Scrubbing surface for the outer end of a pool robot's roller.

- It covers 50 mm of a tube that grows from 62.7 to 63.7 mm in diameter. A sponge ring shuts it in on one side and a flange on the other.
- Four lengthwise ribs on the tube, 90° apart, can drive it. They grow from 1.2 mm high at the sponge ring to 1.4 mm toward the flange.
- It runs at a radius of 53 mm and 46 rpm, in both directions, and carries part of the robot's weight on land.
- Pool staff must change it by hand with the roller in place, so it can't slide on from an end.
- It scrubs tile, concrete and liner without scratching them.
- Chlorinated or salted water up to 35 °C.
- Yearly need: 24,000, plus spares.

Since nothing can slide over the ends, the brush is a mat that wraps round the tube and closes on itself. Its two edges interlock with T-shaped tabs, about 10 mm across the head and 4 mm at the neck, in a strip thickened to 5 mm. Staff button it shut by hand.

A soft TPE scrubs without scratching and stretches enough to fit. The bore is 0.8 mm smaller in radius than the tube, which is 5 mm round it. The tabs' play takes up 1.1 mm of that and leaves about 2 % of stretch, so the mat sits tight. Four grooves inside take the tube's ribs, which carry the drive in both directions.

Sixteen fins reach out to 53 mm, 2.4 mm thick at the root and 1.4 mm at the tip. Alone they would fold flat under the robot's weight, so four rows of thin gussets join them, dipping between the fins to leave the tips free. The gussets stop at the joint, where the mat has to open. It is moulded flat, tabs included.

The part in CadQuery (millimetres):

```python
"""Short brush."""

import math
import cadquery as cq

BRUSH_R, FINS, FIN_ROOT, FIN_TIP, RIB_PITCH, RIB_T = 53, 16, 2.4, 1.4, 13, 1.6
THIN_WALL = 2.5
TUBE_FROM = 1.7
TUBE_R = 30
TUBE_DRAFT = 0.55
RING_TO = 144
SKIN_TO = 194
SKIN_STRETCH = 0.8
SPLINES = 4
SPLINE_LAND = 0.8
SPLINE_H = 0.8
SPLINE_TURN = 45 + 180 / FINS
TAB_PITCH, TAB_NECK, TAB_HEAD, TAB_GAP, TAB_T = 2 * RIB_PITCH, 5, 11, 1.1, 5


def lean(height, degrees):
    return abs(height) * math.tan(math.radians(degrees))


def prism(points, z0, z1):
    return cq.Workplane("XY", origin=(0, 0, z0)).polyline(points).close().extrude(z1 - z0)


def tube_radius(out):
    return TUBE_R + lean(out - TUBE_FROM, TUBE_DRAFT)


def spline_rib(start, end, inset=0.0):
    """A rib of a brush tube between two places along it, which drives the skins and bites into the ring."""
    ends = []
    for out in (start, end):
        r, grow = tube_radius(out) - inset, lean(out - TUBE_FROM, 0.17)
        land = SPLINE_LAND / 2 + lean(grow, 22.5)
        foot = SPLINE_LAND / 2 + SPLINE_H + 0.5 + lean(grow, 67.5)
        low, high, z = r - 0.5 - grow, r + SPLINE_H + grow, out - start
        ends.append(cq.Wire.makePolygon(
            [cq.Vector(low, -foot, z), cq.Vector(high, -land, z), cq.Vector(high, land, z), cq.Vector(low, foot, z)],
            close=True,
        ))
    return cq.Workplane(obj=cq.Solid.makeLoft(ends, True))


def joint_edge(length, grow):
    """The edge of a skin with its tabs, as (y, z), moved outward by grow."""
    tabs = round(length / TAB_PITCH)
    neck, head = TAB_NECK / 2 + grow, TAB_HEAD / 2 + grow
    tab = [(-2 + grow, -neck), (0.4 - grow, -neck), (0.4 - grow, -head), (2.6 + grow, -head)]
    tab += [(y, -z) for y, z in reversed(tab)]
    edge = [(y, length * (k + 0.5) / tabs + z) for k in range(tabs) for y, z in tab]
    return [(-2 + grow, -5), *edge, (-2 + grow, length + 5)]


def skin_joint(length):
    """The gap between the two edges of a skin. T-shaped tabs on one button into the other, so that it is changed in place."""
    gap = joint_edge(length, TAB_GAP / 2) + joint_edge(length, -TAB_GAP / 2)[::-1]
    return cq.Workplane("YZ", origin=(TUBE_R - TAB_T, 0, 0)).polyline(gap).close().extrude(3 * TAB_T)


def brush_skin(start, end):
    """A mat of scrubbing fins, each stayed by a row of gussets, wrapped round its tube. It is moulded flat, and drawn as it lies."""
    length, bore = end - start, tube_radius(start) - SKIN_STRETCH
    ribs = round(length / RIB_PITCH)
    star = [
        (r * math.cos(math.pi * (k + 1) / FINS), r * math.sin(math.pi * (k + 1) / FINS))
        for k, r in enumerate([BRUSH_R - 1.5, BRUSH_R - 12] * FINS)
    ]
    star[-1] = (0, 0)  # none at the joint

    outer = bore + THIN_WALL
    skin = cq.Workplane(obj=cq.Solid.makeCone(outer, outer + lean(length, TUBE_DRAFT), length))

    fin = prism(
        [(bore + 1, -FIN_ROOT / 2), (BRUSH_R, -FIN_TIP / 2), (BRUSH_R, FIN_TIP / 2), (bore + 1, FIN_ROOT / 2)],
        0, length,
    )
    for k in range(FINS):
        skin = skin.union(fin.rotate((0, 0, 0), (0, 0, 1), (k + 0.5) * 360 / FINS))

    for k in range(ribs):
        z = length * (k + 0.5) / ribs
        skin = skin.union(prism(star, z - RIB_T / 2, z + RIB_T / 2))

    land = bore + TAB_T
    skin = skin.union(prism([(0, 0), (land, -lean(land, 180 / FINS)), (land, lean(land, 180 / FINS))], 0, length))

    skin = skin.cut(cq.Workplane(obj=cq.Solid.makeCone(bore, tube_radius(end) - SKIN_STRETCH, length)))
    rib = spline_rib(start, end, SKIN_STRETCH)
    for k in range(SPLINES):
        skin = skin.cut(rib.rotate((0, 0, 0), (0, 0, 1), SPLINE_TURN + k * 360 / SPLINES))
    return skin.cut(skin_joint(length))


result = brush_skin(RING_TO, SKIN_TO)
```
